A small circuit board with batteries sits behind a hatch in a welding robot's turret. Keep grinding dust and oil mist out of that opening.

Take the centre of the opening as datum. The milled face round it is 85 × 99 mm with rounded corners, and the opening measures 60.5 × 70.5 mm. The flat steel hatch is 84 × 98 mm with 8 mm corner radii. Four M5 screws pass through at ±34 mm across and ±41 mm up. With the screws set, 1.2 mm remains between hatch and face.

The hatch is opened only to change batteries. 2,000 robots a year, one hatch each.

The joint is flat, sees oil mist and is seldom opened. A flat ring of NBR, cut on a steel-rule die, suits it.

The sheet is 1.5 mm thick. In the 1.2 mm gap it is squeezed by 0.3 / 1.5 = 20 %, enough to follow a milled face.

The outline follows the hatch, 84 × 98 mm with 8 mm corners, so nothing hangs out. The window is 62 × 72 mm, slightly larger than the opening, so the rubber does not stand in the board's way. That leaves a land 11 mm wide at the sides and 13 mm at top and bottom.

The 5.5 mm screw holes lie in the corners. About 5 mm of rubber remains both outside and inside each hole, so dust cannot pass by way of the screws.

The model, in OpenSCAD:

```openscad
// Hatch gasket. The centre of the opening lies at x = 68, y = 320, with y up.

$fn = 96;

eps = 0.01;

function corners(u0, u1, v0, v1) = [[u0, v0], [u1, v0], [u1, v1], [u0, v1]];

HATCH_AT = [68, 320];
HATCH_GASKET_T = 1.5;
HATCH_WINDOW = corners(HATCH_AT[0] - 25, HATCH_AT[0] + 25, HATCH_AT[1] - 30, HATCH_AT[1] + 30);
HATCH_SCREWS = corners(HATCH_AT[0] - 34, HATCH_AT[0] + 34, HATCH_AT[1] - 41, HATCH_AT[1] + 41);

// The outline that a taut band takes round circles of radius r.
module band(points, r) {
    hull()
        for (p = points)
            translate(p) circle(r);
}

module gasket() {
    difference() {
        linear_extrude(HATCH_GASKET_T)
            difference() {
                band(HATCH_SCREWS, 8);
                band(HATCH_WINDOW, 6);
            }

        // screws
        for (p = HATCH_SCREWS)
            translate([p[0], p[1], -eps])
                cylinder(d = 5.5, h = HATCH_GASKET_T + 2 * eps);
    }
}

gasket();
```
